A transfer switch has two breakers and one drive shaft. The part on this shaft must close either breaker, open it again, and bar the other one. If a weld holds a closed breaker's rod up, the part must stop there.

Seen from the front, each breaker offers a rod with a ball end of 2 mm radius, centred 24 mm left or right of the shaft. It stands 12.85 mm below the axis when open and 6.85 mm above it when closed. On the way its depth changes from 74.6 to 78 mm and back.

The shaft turns 90° either way from OFF. It is 12 mm thick with two flats 10 mm apart, upright at OFF. Your part rests on its neighbour's face at depth 73.3.

With one breaker closed, a screwdriver must reach two screws behind your part on the opposite side, 17 to 19 mm out and between 6 mm below and 3.3 mm above the axis.

The motor gives 2 N m and at most 2.5, a forced hand about 4. Life is 3,000 transfers, output 20,000 a year.

**Barring.** The rim has a radius of 25 mm. An open breaker's ball is 27.2 mm from the axis, so it clears the rim by 0.2 mm. To close, its near side would have to pass 24 - 2 = 22 mm from the axis, and at OFF the rim is 3 mm in the way.

**Closing.** A single tongue, 9.4 mm wide and 32 mm long, points down at OFF. It can lift only one rod at a time. After 90° it stops 0.15 mm under the rod.

**Opening.** Beside the tongue lie two notches. The far flank of each, 54° from the tongue, pushes the rod down on the way back. A rod that is welded up blocks this flank.

**Access.** A gap 18 mm wide in the back uncovers the screws. It then reaches 9 mm below the axis, so the open rod, at 12.85 mm, still has a corner of the rim above it. This corner is only about 0.8 mm in the rod's way, so the bar must be tested there.

The cam is 6 mm thick, which keeps 1.3 mm of metal beyond the ball's centre at both ends of its depth travel. The ball touches on a small spot, so the C45 blank is hardened to 45 HRC. It is zinc plated, then baked at about 200 °C within four hours, because hydrogen from the bath can crack steel this hard.

The part in build123d (millimetres):

```python
"""Cam. One tongue closes either breaker, and the rim locks the other.

The far flank of a wide notch pushes a closed breaker's rod down past dead centre, from where the breaker's springs snap it open.
At each end the gap in the back lets a screwdriver reach the two screws behind the cam.
Drawn about the shaft's axis as at OFF, seen from the front with Y up; z = 0 is the rear face, at depth 73.3."""

from math import cos, hypot, radians, sin, tan
from build123d import *

CUT = Mode.SUBTRACT
PLAY = 0.1  # tolerance for finding the edges on the rim
SHAFT_Z = 64
BREAKER_Z = 73
AXLE = (-12, 54.5)
THROW = 38
AXLE_Z = BREAKER_Z + AXLE[0]
ROD_D = 4
ROD_R = 16
ROD_TIP = 24
ROD_RISE = ROD_R * sin(radians(THROW))
ROD_Z = AXLE_Z - ROD_RISE
SLEEVE_D = 12
SLEEVE_FLATS = 10
CAM_T = 6
CAM_TONGUE = 32
CAM_NOTCH = 54
CAM_GAP = 0.2
FLATS_PLAY = 0.15
CAM_R = round(hypot(ROD_TIP, SHAFT_Z - ROD_Z) - ROD_D / 2 - CAM_GAP, 1)  # the rim bars the rod of the open breaker
TONGUE_HALF = round(AXLE_Z + ROD_RISE - SHAFT_Z - ROD_D / 2 - 0.15, 1)
SIDES = (-1, 1)


def polar(r, angle, centre=(0, 0)):
    return (centre[0] + r * cos(radians(angle)), centre[1] + r * sin(radians(angle)))


def outline(points, on=Plane.XY, r=0):
    """A closed outline through (x, y) or (x, y, corner radius)."""
    spots = [Vector(p[0], p[1]) for p in points]
    if sum(a.cross(b).Z for a, b in zip(spots, spots[1:] + spots[:1])) < 0:
        return outline(points[::-1], on, r)
    corners = []
    for k, spot in enumerate(spots):
        radius = points[k][2] if len(points[k]) > 2 else r
        back, ahead = (spots[k - 1] - spot).normalized(), (spots[(k + 1) % len(spots)] - spot).normalized()
        if radius:
            half = radians(back.get_angle(ahead)) / 2
            crown = spot + (back + ahead).normalized() * (radius / sin(half) - radius)
            corners.append((spot + back * radius / tan(half), crown, spot + ahead * radius / tan(half)))
        else:
            corners.append((spot,))
    with BuildSketch(on) as sketch:
        with BuildLine():
            for last, corner in zip(corners[-1:] + corners, corners):
                if (corner[0] - last[-1]).length > 1e-5:
                    Line(last[-1], corner[0])
                if len(corner) > 1:
                    ThreePointArc(*corner)
        make_face()
    return sketch.sketch


def rect(x0, x1, y0, y1, on=Plane.XY, r=0):
    return outline([(x0, y0), (x1, y0), (x1, y1), (x0, y1)], on, r)


def discs(d, spots=((0, 0),), on=Plane.XY):
    with BuildSketch(on) as sketch:
        with Locations(*spots):
            Circle(d / 2)
    return sketch.sketch


def two_flats(play, on=Plane.XY):
    """The shaft's section with its two flats, widened by the play."""
    with BuildSketch(on) as sketch:
        Circle((SLEEVE_D + play) / 2)
        Rectangle(SLEEVE_FLATS + play, 2 * SLEEVE_D, mode=Mode.INTERSECT)
    return sketch.sketch


def mirrored(points):
    """A whole outline from its right half."""
    return points + [(-p[0], *p[1:]) for p in points[::-1] if p[0]]


notch_root, tongue_r, corner, gap_half, gap_root = 19, 3, 2, 9, 14
notch = [(TONGUE_HALF, -notch_root, corner), (TONGUE_HALF, -2 * CAM_R, 0), (*polar(2 * CAM_R, CAM_NOTCH - 90), 0), (*polar(notch_root, CAM_NOTCH - 90), corner)]
with BuildPart() as part:
    extrude(discs(2 * CAM_R), CAM_T)
    for s in SIDES:
        extrude(outline([(s * x, y, r) for x, y, r in notch]), CAM_T, mode=CUT)
    extrude(outline(mirrored([(TONGUE_HALF, -SLEEVE_D), (TONGUE_HALF, -CAM_TONGUE, tongue_r)])), CAM_T)
    extrude(rect(-gap_half, gap_half, gap_root, 2 * CAM_R, r=corner), CAM_T, mode=CUT)
    fillet(part.edges().filter_by(Axis.Z).filter_by(lambda edge: abs(hypot(edge.center().X, edge.center().Y) - CAM_R) < PLAY and abs(edge.center().Y) > 1), 1)
    extrude(two_flats(FLATS_PLAY), CAM_T, mode=CUT)

result = part.part
```
